A bench robot's frame needs four level members, each filling a 500 mm gap between flat steel faces 50 mm wide or high; that makes 120 a year. Two lie at floor level between the corner posts. The other two cross the roof, 205 mm apart, and carry a 190 mm wide plate under their middle, from which the robot hangs: about 120 N for the pair, with 10 N m of tilt in a sideways stop. The roof pair must not stand higher than the 50 mm rails that they meet, and both ends of every member end up closed by their neighbours when the frame is made into one rigid piece. Indoor use.

Stock 50 x 25 x 1.5 tube in S235, sawn square to 500 mm, does all four places. It needs no tooling and welds straight to the neighbours.

I stand it on edge. Its stiffness is then I = 70,000 mm⁴, and the tilt brings one roof member to 60 + 10/0.205 = 110 N. At mid-span that bends it 110 × 500³/(48 × 210,000 × 70,000) = 0.02 mm; lying flat it would bend three times as far. Stress is about 5 MPa, so the thin wall is strong enough, and it still takes a weld. The 50 mm height matches the roof rails exactly.

Welding closes both ends, and the hot air inside would blow out through the last of the weld. A 4 mm vent in one narrow face, 50 mm from the end, lets it out.

CAD program (CadQuery, mm):

```python
"""Cross rail."""

import cadquery as cq

FRAME_W = 550
TUBE_A, TUBE_B = 50, 25
TUBE_WALL, TUBE_R = 1.5, 2.5
VENT_D, VENT_AT = 4, 200  # lets the air out in welding
CROSS_RAIL_L = FRAME_W - 2 * TUBE_B


def rounded_bar(narrow, wide, radius, length):
    return (
        cq.Workplane("YZ")
        .rect(narrow, wide)
        .extrude(length / 2, both=True)
        .edges("|X")
        .fillet(radius)
    )


length = CROSS_RAIL_L

bore = rounded_bar(
    TUBE_B - 2 * TUBE_WALL, TUBE_A - 2 * TUBE_WALL, TUBE_R - TUBE_WALL, length
)
vent = (
    cq.Workplane("XY", origin=(VENT_AT, 0, TUBE_A / 2))
    .circle(VENT_D / 2)
    .extrude(-2 * TUBE_WALL)
)
tube = rounded_bar(TUBE_B, TUBE_A, TUBE_R, length).cut(bore).cut(vent)

result = tube
```
